Design the piece between the two servos of a robot's left thumb. One servo, fixed in the palm, swings this piece through 90° about a vertical axis. The piece carries a second servo, which bends the thumb.

The datum is the middle of the palm servo's nose, on the swing axis. The nose has a 9 mm radius and lies within 6.2 mm above and below the datum. It drives through an 8 mm square key on its lower side and pivots on a 3 mm pin on its upper side. The thumb's bending axis lies 33 mm outward from the datum and 23 mm below it. It is horizontal, at right angles to the outward direction. The second servo is 14 × 12 mm, with the 12 mm along that axis, and reaches 36 mm back from it, upward and leaning 16° towards the palm. Its nose, the first 10 mm, must stay free. Its lead, three cores of 1 mm, leaves the middle of its back end. Each servo gives 1 N m at most, but its worm holds up to 2 N m against a push on the thumb, and the piece must bear that. We build 40 left hands a year.

The piece joins two crossed axes and needs a deep pocket that leans. Milling that takes several set-ups. Sintered PA12 makes it in one piece at 40 a year.

One end is a fork, 18 mm high overall with a 12.8 mm slot, so the palm servo's nose turns freely between two 2.6 mm cheeks. One cheek takes the square key and the other the pin. Sintered holes scatter, so both are 0.4 mm over size: 8.4 mm square and 3.4 mm round. A jig centres key and pin while epoxy fills the gap, and a small lead-in helps the key enter.

The other end is a sleeve round the second servo, with walls of 2 to 2.7 mm. The pocket is 14.6 × 12.6 mm, to allow for the same scatter, and the servo is bonded in. The mouth starts 10 mm from the bending axis, which leaves the nose free, and it flares. A shut end would trap the servo's lead, whose three cores are 2.2 mm across together. So the end's 2 mm wall has a 4 mm hole opposite the middle of the servo's back, and the lead is threaded through it as the servo goes in.

CAD program (build123d, mm):

```python
"""Left thumb base. The datum, the middle of the palm servo's nose, lies at THUMB_AXIS; outward is -y, and up is +z."""

import math
from functools import cache
from build123d import *

PRINTED_PLAY = 0.3
SERVO = (14, 12, 36)
SERVO_NOSE = 9
FINGER_KEY = (8, 6)
FINGER_PIN = 3
SERVO_MOUTH, KEY_LEAD = 10, 0.4  # from a servo's axis to the mouth of its tunnel; the lead-in of a key's hole
PRINTED_BOND = 0.4  # a sintered hole is this much wider than its key or pin: a jig centres them while the epoxy that fills the gap sets
FINGER_W = 18
CHEEK = 6.4
LEAD_HOLE = 4  # in the closed end of the sleeve, for the three cores of the servo's lead
THUMB_X, THUMB_LEAN = -9.5, 16  # the thumb curls past the palm at every swing
THUMB_AXIS, THUMB_KNUCKLE = (THUMB_X, -32, -72), (THUMB_X, -65, -95)
PX = (1, 0, 0)
NX = (-1, 0, 0)
PY = (0, 1, 0)
PZ = (0, 0, 1)
CUT = Mode.SUBTRACT


def facing(origin, normal):
    return Plane(origin, x_dir=PY if normal[0] else PX, z_dir=normal)


def belt(circles):
    """The face inside a belt laid anticlockwise round circles (x, y, r); r < 0 is a hollow, no r a corner."""
    circles = [(*c, 0)[:3] for c in circles]
    ways = [math.atan2(b[1] - a[1], b[0] - a[0]) + math.asin((a[2] - b[2]) / math.dist(a[:2], b[:2])) for a, b in zip(circles, circles[1:] + circles[:1])]
    spot = lambda c, t: Vector(c[0] + c[2] * math.sin(t), c[1] - c[2] * math.cos(t))
    edges = []
    for k, c in enumerate(circles):
        turn = math.copysign((math.copysign(1, c[2]) * (ways[k] - ways[k - 1])) % math.tau, c[2])
        if c[2]:
            edges.append(Edge.make_three_point_arc(spot(c, ways[k - 1]), spot(c, ways[k - 1] + turn / 2), spot(c, ways[k])))
        edges.append(Edge.make_line(spot(c, ways[k]), spot(circles[(k + 1) % len(circles)], ways[k])))
    return Face(Wire(edges))


def prism(outline, axis, start, end):
    """An outline in (y, z), (x, z) or (x, y), drawn out along x, y or z."""
    plane = {"x": Plane.YZ.offset(start), "y": Plane.XZ.offset(-start), "z": Plane.XY.offset(start)}[axis]
    return Solid.extrude(plane * (outline if isinstance(outline, Face) else belt(outline)), Vector({"x": PX, "y": PY, "z": PZ}[axis]) * (end - start))


def pad(outline, axis, start, end, mode=Mode.ADD):
    add(prism(outline, axis, start, end), mode=mode)


def oblong(u0, u1, v0, v1, r=0):
    (u0, u1), (v0, v1) = sorted((u0, u1)), sorted((v0, v1))
    return [(u0 + r, v0 + r, r), (u1 - r, v0 + r, r), (u1 - r, v1 - r, r), (u0 + r, v1 - r, r)]


def block(x, y, z, mode=Mode.ADD):
    pad(oblong(*x, *y), "z", *z, mode)


def rods(spots, axis, d, length):
    """Cylinders that start at the spots and run against the axis."""
    return [Solid.make_cylinder(d / 2, length, facing(Vector(p) - Vector(axis) * length, axis)) for p in spots]


def whole(part):
    return max(part.solids(), key=lambda solid: solid.volume)


THUMB_SWING = Plane(THUMB_AXIS, x_dir=NX, z_dir=PY).location
THUMB_ROOT = Pos(THUMB_KNUCKLE) * Rot(-THUMB_LEAN, 0, 0) * Rot(0, 0, -90)


def servo_pocket(place, mouth=SERVO_MOUTH):
    """The servo bears on the outward wall, away from the palm; the other walls leave room for the scatter of sintering, and the mouth flares."""
    w, t, length = SERVO
    outline, flare = oblong(-w / 2 - 2 * PRINTED_PLAY, w / 2, -t / 2 - PRINTED_PLAY, t / 2 + PRINTED_PLAY), Pos(0, 0, mouth + 1)
    return [place * prism(outline, "z", 0, length), place * Solid.extrude_taper(flare * belt(outline), (0, 0, -1.5), -25)]


def key_block(play=0):
    """The square key between a servo's output and one cheek of the fork that it turns."""
    half = (FINGER_KEY[0] + play) / 2
    return prism(oblong(-half, half, -half, half), "y", -FINGER_W / 2, FINGER_KEY[1] - FINGER_W / 2)


def fork_seats():
    """The key's hole with its lead-in in one cheek, and the pivot pin's in the other."""
    half = (FINGER_KEY[0] + PRINTED_BOND) / 2 - KEY_LEAD
    square = Plane.XZ.offset(FINGER_W / 2 - 2 * KEY_LEAD) * belt(oblong(-half, half, -half, half))
    return [key_block(PRINTED_BOND), Solid.extrude_taper(square, (0, -2 * KEY_LEAD, 0), -45), *rods([(0, FINGER_W / 2, 0)], PY, FINGER_PIN + PRINTED_BOND, FINGER_W / 2)]


@cache
def make_left_thumb_base():
    x, y, z = THUMB_AXIS
    w, t, length = SERVO
    with BuildPart() as part:
        add(THUMB_ROOT * prism(oblong(-w / 2 - 2 - 2 * PRINTED_PLAY, w / 2 + 2, -FINGER_W / 2, FINGER_W / 2, 3), "z", SERVO_MOUTH, length + 2))
        pad([(x - 8, y - 22), (x + 8, y - 22), (x, y, SERVO_NOSE)], "z", z - FINGER_W / 2, z + FINGER_W / 2)
        block((x - 12, x + 12), (y - SERVO_NOSE - 0.6, y + 12), (z - CHEEK, z + CHEEK), CUT)
        add(servo_pocket(THUMB_ROOT), mode=CUT)
        add([THUMB_ROOT * rod for rod in rods([(0, 0, length + 3)], PZ, LEAD_HOLE, 4)], mode=CUT)  # the servo's lead leaves here
        add([THUMB_SWING * seat for seat in fork_seats()], mode=CUT)
    return whole(part.part)


result = make_left_thumb_base()
```
